A robot's elbow is driven from its shoulder by an endless 06C roller chain (pitch 9.525 mm, roller 5.08). This is the driving wheel; the driven one gets the same number of teeth.

- Peak torque 40 N m, both ways. The chain may pull 2,160 N.
- At the driven end the chain, 9 mm high, must pass inside a cover of 34.4 mm radius.
- Shaft: 20 mm, with a 6 x 6 x 18 mm round-ended key that stands 2.5 mm proud.
- Along the shaft, from the arm's middle plane: chain line at 33, key from 27 to 45, neighbours at 24.5 and 46.
- The wheel must not wander along the shaft.
- Two are needed a year, in a dry laboratory.

More teeth mean less pull, and the cover sets the limit. With 19 teeth the pitch radius is 28.9 mm and the chain's back reaches 33.4; with 20 it would reach 34.9 and rub. The pull is then 40 / 0.0289 = 1,382 N, well under 2,160.

The key decides the material. It passes 40 / 0.010 = 4,000 N through 12 x 2.5 mm of flank, or 133 MPa. 7075-T6 bears that and keeps the wheel light. It is turned from bar, the teeth are milled and the keyway is broached.

The hub runs from 25.5 to 45.5 mm, so it covers the whole key and stays clear of both neighbours. Its radius of 16 mm leaves 3.2 mm over the keyway. The teeth are 4.3 mm wide, with chamfered tips that lead the chain on. An M4 set screw, a quarter turn from the key and outside the chain's line, holds the wheel in place.

The part in build123d (millimetres):

```python
"""Elbow drive sprocket."""

import math
from collections import namedtuple
from build123d import *

KEYED_Z = (25.5, 45.5)
KEYED_HUB_R = 16
KEYED_SCREW_Z = 41
KEY_W = 6
Chain = namedtuple("Chain", "teeth pitch roller tooth inside plate height pin width")
ELBOW_CHAIN = Chain(19, 9.525, 5.08, 4.3, 4.8, 1.3, 9, 3.6, 12.4)  # 06C: 1382 N at peak, of 2160 allowed
FLANK_TURN = 6
TOOTH_EDGE = 0.6
ELBOW_ROW = 33
UPPER_IN = 46
CUT = Mode.SUBTRACT


def polar(r, angle):
    return r * math.cos(math.radians(angle)), r * math.sin(math.radians(angle))


def chamfered(points):
    """Corners (r, z) of a turned section; a third figure breaks that corner."""
    out = []
    for before, p, after in zip(points[-1:] + points, points, points[1:] + points[:1]):
        here = Vector(p[:2])
        out += [tuple(here + (Vector(q[:2]) - here).normalized() * p[2])[:2] for q in (before, after)] if len(p) > 2 else [p]
    return out


def half_section(points):
    with BuildSketch(Plane.XZ) as section:
        with BuildLine():
            Polyline(chamfered(points), close=True)
        make_face()
    return section.sketch


KEYED_R = 10
KEYWAY_TOP = 12.8


def pitch_r(chain):
    return chain.pitch / 2 / math.sin(math.pi / chain.teeth)


def tip_r(chain):
    return round(pitch_r(chain) + chain.pitch / 4, 1)


def tooth_gap(chain):
    """An ISO 606 gap on the x axis: the radius of the roller's seat, where the seat ends and where the flank ends."""
    r, half = 0.505 * chain.roller, 70 - 45 / chain.teeth
    end = Vector(pitch_r(chain), 0) + polar(r, 180 - half)
    return r, end, end + polar(chain.pitch / 2, 90 - half + FLANK_TURN)


def tooth_gaps(chain, row):
    r, end, tip = tooth_gap(chain)
    with BuildSketch() as gap:
        with BuildLine():
            bed = ThreePointArc((end.X, -end.Y), (pitch_r(chain) - r, 0), end)
            flank = TangentArc(end, tip, tangent=bed % 1)
            mirror(flank, Plane.XZ)
            Line((tip.X, -tip.Y), tip)
        make_face()
    with BuildSketch(Plane.XY.offset(row - chain.tooth / 2)) as gaps:
        with PolarLocations(0, chain.teeth):
            add(gap.sketch)
    return gaps.sketch


def tooth_row(chain, row, below, above):
    """The corners of a row of teeth in a turned section, between hubs of these radii."""
    low, high = row - chain.tooth / 2, row + chain.tooth / 2
    return [(below, low), (tip_r(chain), low, TOOTH_EDGE), (tip_r(chain), high, TOOTH_EDGE), (above, high)]


def toothed(section, chain, *rows):
    with BuildPart() as sprocket:
        revolve(half_section(section), Axis.Z)
        for row in rows:
            extrude(tooth_gaps(chain, row), chain.tooth, dir=(0, 0, 1), mode=CUT)
    return sprocket.part


def radial(r, z):
    """On the +x side of a round piece, looking outward."""
    return Pos(r, 0, z) * Rot(0, 90, 0)


DRIVE_SPROCKET_SECTION = [(KEYED_R, KEYED_Z[0], 0.5), (KEYED_HUB_R, KEYED_Z[0], 0.5), *tooth_row(ELBOW_CHAIN, ELBOW_ROW, KEYED_HUB_R, KEYED_HUB_R), (KEYED_HUB_R, KEYED_Z[1], 0.5), (KEYED_R, KEYED_Z[1], 0.5)]
KEYED_SCREW = Rot(0, 0, 90) * radial(KEYED_HUB_R, KEYED_SCREW_Z)
wheel = toothed(DRIVE_SPROCKET_SECTION, ELBOW_CHAIN, ELBOW_ROW)
keyway = KEYWAY_TOP
width = KEY_W
screw = KEYED_SCREW

with BuildPart() as sprocket:
    add(wheel)
    Box(keyway, width, UPPER_IN, align=(Align.MIN, Align.CENTER, Align.MIN), mode=CUT)
    with Locations(screw):
        Hole(2, 7)

result = sprocket.part
```
